The removable engine cowl of our aircraft needs a fixing along the left edge of the firewall. The same piece spreads the load of the bolts that hold the firewall to the fuselage.

A stainless heat shield, 0.5 mm thick, covers the firewall's front. Take the corner between the shield's front face and the cowl's inner face as datum, with heights from the belly. Three M4 cowl screws come in from the side, 12.5 mm ahead of the shield, at 57, 126 and 177 mm. Only their outer ends can be reached. Three M4 bolts pass the firewall 15 mm inboard of the cowl, at 80, 130 and 180 mm.

The engine can pull 550 N in the top bolt at 3.8 g. The cowl pulls about 100 N in all on this side. It gets warm, oily and shaken, and the cowl comes off at every engine service. Yearly need: 40.

Two faces at right angles call for an angle. I saw it from 25 x 25 x 4 mm 6061 stock, 140 mm long, which reaches past the outermost screws at both ends.

The cowl screws can't have loose nuts behind them, so their leg is tapped M4. Its 4 mm wall gives 4 / 0.7 = 5.7 turns of thread, plenty for a third of 100 N. The other leg has 4.5 mm clearance holes for the firewall bolts. At 550 N the 7 mm bolt head presses on the aluminium with about 24 MPa, and the stiff leg spreads the pull along the firewall's edge.

All six holes are made in a jig, because the cowl's holes must meet the threads on every aircraft. Anodising protects the piece from damp and oil.

The model, in build123d:

```python
"""Left cowl bracket."""

from functools import cache
from build123d import *

SIDE = 175
COWL_X = 470
SHIELD = 0.5
COWL_SCREW_X = 483
COWL_SCREW_Z = (57, 126, 177)
BRACKET, BRACKET_Z, BRACKET_BOLTS, BRACKET_BOLT_Y = (25, 4), (48, 188), (80, 130, 180), 14.9
UP = (Align.CENTER, Align.CENTER, Align.MIN)
CUT = Mode.SUBTRACT


def facing(at, way):
    """A place whose z points that way."""
    return Plane(at, z_dir=way).location


def boss(places, d, a, b, mode=Mode.ADD):
    """A round from z = a to z = b of each place."""
    with Locations(*[at * Pos(0, 0, min(a, b)) for at in places]):
        Cylinder(d / 2, abs(b - a), align=UP, mode=mode)


def bore(places, d, a, b):
    boss(places, d, a, b, CUT)


CLEAR = {3: 3.4, 4: 4.5, 5: 5.5, 6: 6.6, 8: 9, 10: 11}


def prism(plane, corners, a, b, r=0, mode=Mode.ADD):
    """A polygon on that plane, from a to b along its normal."""
    with BuildSketch(plane.offset(min(a, b))) as plan:
        Polygon(*(corners if sum(p[0] * q[1] - p[1] * q[0] for p, q in zip(corners, corners[1:] + corners[:1])) > 0 else corners[::-1]), align=None)
        if r:
            fillet(plan.vertices(), r)
    extrude(plan.sketch, abs(b - a), dir=plane.z_dir, mode=mode)


def on_side(x, z, s, y=SIDE):
    return facing((x, s * y, z), (0, s, 0))


def on_firewall(y, z, x=COWL_X + SHIELD):
    return Plane((x, y, z), x_dir=(0, 1, 0), z_dir=(1, 0, 0)).location


@cache
def make_cowl_bracket(s):
    """An angle whose corner lies at the origin, 0.1 mm inboard of the cowl's inner face, with z = 0 at the belly: one leg on the firewall's heat shield, one along the cowl."""
    leg, wall = BRACKET
    with BuildPart() as bracket:
        prism(Plane.XY, [(0, 0), (leg, 0), (leg, -s * wall), (wall, -s * wall), (wall, -s * leg), (0, -s * leg)], *BRACKET_Z)
        bore([on_side(COWL_SCREW_X - COWL_X - SHIELD, z, s, 0) for z in COWL_SCREW_Z], 4, 0, -wall)
        bore([on_firewall(-s * BRACKET_BOLT_Y, z, 0) for z in BRACKET_BOLTS], CLEAR[4], 0, wall)
    return bracket.part


result = make_cowl_bracket(1)
```
